On a 30 mm motor shaft, this part slides 4 mm forward to release the starting switch and returns as the motor slows, turning with the shaft and running dry. Behind the rear face of a fixed carrier, a spring 39 mm outside and 35.4 mm inside fills the first 17 mm and pushes it back with about 41 N against a circlip at 25.7 mm, up to 38.6 mm across. Two opposed fingers, 4 mm thick and 14 mm wide, draw it forward from 21.35 mm, at 30.5 mm radius; their fork posts stand outside 33.8 mm radius and end at 23.35 mm. At rest it must press two 8 mm buttons, fixed at 31.5 mm radius with their faces at 31.2 mm, on a live leaf 4 mm further back; we make 50,000 motors a year.

The collar rubs dry on the shaft and runs 4 mm from a live leaf, so it is moulded in glass-filled, flame-retardant nylon, which slides and insulates. Two slides in the mould form the groove and the neck.

A sleeve reaches 13 mm forward inside the spring. It guides the collar on the shaft with 0.3 mm of play and meets the carrier after 17 − 13 = 4 mm, so it is also the stop.

Two 2.2 mm flanges form a 4.3 mm groove for the 4 mm fingers. Their 32 mm radius passes inside the fork posts. Cheeks between the flanges stiffen them, and the fingers carry the collar round by these.

Behind, a short cup takes in the circlip and ends in a disc of 36 mm radius, which covers the buttons' full width. The disc overlaps the fork posts, so the neck holds it back far enough to clear them by 1.6 mm when the collar is forward.

The part in CadQuery (millimetres):

```python
"""Collar. z = 0 is the front face of the front flange, 17 mm behind the carrier's rear face at rest; z points rearward, and the fingers reach in along x."""

import cadquery as cq

GOVERNOR_D = 30
SLIDE_PLAY = 0.3
WEIGHT_T = 14
FINGER_R = 30.5
FINGER_D = 4
FORK_PLAY = 0.3
SPRING_L = 17
STROKE = 4
COLLAR_WALL, COLLAR_R, FLANGE_R, DISC_R, COLLAR_L = 2.2, 24, 32, 36, 14.2
GROOVE_W = FINGER_D + FORK_PLAY

FORK_W = WEIGHT_T + 2 * FORK_PLAY

bore, flange = (GOVERNOR_D + SLIDE_PLAY) / 2, COLLAR_WALL + GROOVE_W
sleeve, nose, floor, neck = bore + 1.8, STROKE - SPRING_L, flange + COLLAR_WALL, COLLAR_R - COLLAR_WALL

collar = (
    cq.Workplane("XZ")
    .polyline([
        (bore + 0.2, nose), (sleeve - 0.2, nose), (sleeve, 0), (FLANGE_R, 0), (FLANGE_R, COLLAR_WALL), (sleeve + 0.4, COLLAR_WALL),
        (sleeve + 0.4, flange), (FLANGE_R, flange), (FLANGE_R, floor), (COLLAR_R, floor), (COLLAR_R, COLLAR_L - COLLAR_WALL),
        (DISC_R, COLLAR_L - COLLAR_WALL), (DISC_R, COLLAR_L), (neck + 0.1, COLLAR_L), (neck, floor), (bore + 0.08, floor), (bore, 0),
    ])
    .close()
    .revolve(360, (0, 0, 0), (0, 1, 0))
    .edges("%CIRCLE")
    .filter(lambda e: min(abs(e.radius() - r) for r in (COLLAR_R, neck + 0.1)) < 0.01)
    .fillet(1)
)

# cheeks tie the flanges together, and the fingers carry it round by them
cheeks = (
    cq.Workplane("XY", origin=(0, 0, COLLAR_WALL))
    .rarray(sleeve + FINGER_R - 3, FORK_W + 1.6, 2, 2)
    .box(FINGER_R - sleeve + 2.5, 1.6, GROOVE_W, centered=(True, True, False))
)

result = collar.union(cheeks)
```
